A hand screw moves a slide's carriage. This bracket holds the screw's bushing on the slide's fixed base. Datum: the base's side face, at mid-length and underside; x runs toward the knob, d outward, z up.

- The base has M3 threads at x = 18 and 25.5, z = 4.5, and at x = 41.5, z = 3.5.
- The bushing's axis is at d = 13.5, z = 12.5. Its 9.5 mm nose is clamped over 13 mm, ending at x = 48, by a nut 12 mm across flats and 5 mm thick. Standard micrometer heads with a 3/8 inch nose should fit too.
- A strip 0.76 mm thick lies at d = 4 under the first two screws and ends at x = 29.
- The carriage passes at d = 0 above z = 17. A block on it sweeps the space up to x = 14.
- Loads: 490 N along the screw; a 100 N knock on the knob at x = 122.

100 a year.

The knock decides the fixing. If the bracket tips about its inner end at x = 14.5, the screw at x = 41.5 carries 100 x 107.5 / 27 = 400 N. The two inner screws alone would have at most 11 mm of lever and share about 1 kN. So the third screw sits right under the bushing, in a notch 6.2 mm wide that is open below for its head.

The boss is 13 mm thick, from x = 35 to 48, with a 9.525 mm bore for the 3/8 inch nose. At least 3.2 mm of metal surrounds the bore at the top and outside. The boss meets the base only up to z = 16.5 and slopes outward above that, which keeps it clear of the carriage.

A lug 4 mm thick and 9 mm high runs back to x = 14.5, beyond the moving block's reach. Its outer face carries the strip.

At 100 a year I mill it from 6061-T6 and anodise it.

The model, in OpenSCAD:

```openscad
// Y drive mount.

$fn = 96;

CLEAR_M3 = 3.4;
SLIDE_H = 25;
TRACK_Z = SLIDE_H / 2;
RAIL_H = 8;
DRIVE_D = 13.5;
MOUNT_U = 35;
MOUNT_T = 13;
MOUNT_R = 8;
MOUNT_SOLE = 8;
MOUNT_CORNER = 6;
LUG_U = 14.5;
LUG_H = 9;
LUG_HOLES = [18, 25.5];
LUG_Z = 4.5;
BOSS_SCREW_Z = 3.5;  // the screw under the bushing takes a knock on the knob
NOTCH_W = 6.2;
MOUNT_BORE = 9.525;
BACK_T = 4;
STRIP_T = 0.76;
RAIL_TOP = TRACK_Z + RAIL_H / 2;
BOSS_SCREW_U = MOUNT_U + MOUNT_T / 2;
MOUNT_HOLES = [
    [LUG_HOLES[0], LUG_Z],
    [LUG_HOLES[1], LUG_Z],
    [BOSS_SCREW_U, BOSS_SCREW_Z]
];
eps = 0.01;

// Places (x, z) on an upright face at y, which looks along Y.
module beside(y, points) {
    for (p = points)
        translate([p[0], y, p[1]])
            rotate([-90, 0, 0])
                children();
}

// A hole that goes in from the current place.
module bore(d, deep) {
    translate([0, 0, -deep - eps])
        cylinder(d = d, h = deep + 2 * eps);
}

// The boss of a drive mount, as (d, z).
module mount_outline() {
    top = TRACK_Z + MOUNT_R;
    out = DRIVE_D + MOUNT_R;
    hull() {
        // only the outer corners are round
        offset(r = MOUNT_CORNER)
            offset(delta = -MOUNT_CORNER)
                polygon([[0, 0], [MOUNT_SOLE, 0], [out, LUG_Z], [out, top], [MOUNT_SOLE, top], [0, RAIL_TOP]]);
        polygon([[0, 0], [MOUNT_SOLE, 0], [MOUNT_SOLE, top], [0, RAIL_TOP]]);
    }
}

module drive_mount() {
    difference() {
        union() {
            translate([MOUNT_U, 0, 0])
                rotate([90, 0, 90])
                    linear_extrude(MOUNT_T)
                        difference() {
                            mount_outline();
                            translate([DRIVE_D, TRACK_Z])
                                circle(d = MOUNT_BORE);
                        }
            translate([LUG_U, 0, 0])
                cube([MOUNT_U - LUG_U + eps, BACK_T, LUG_H]);
        }

        // notch for the head of the third screw
        hull()
            beside(BACK_T + STRIP_T, [[BOSS_SCREW_U, 0], [BOSS_SCREW_U, BOSS_SCREW_Z]])
                cylinder(d = NOTCH_W, h = DRIVE_D + MOUNT_R);

        beside(BACK_T + STRIP_T, MOUNT_HOLES)
            bore(CLEAR_M3, BACK_T + STRIP_T);
    }
}

hand = 1;  // 1 or -1

mirror([hand < 0 ? 1 : 0, 0, 0])
    drive_mount();
```
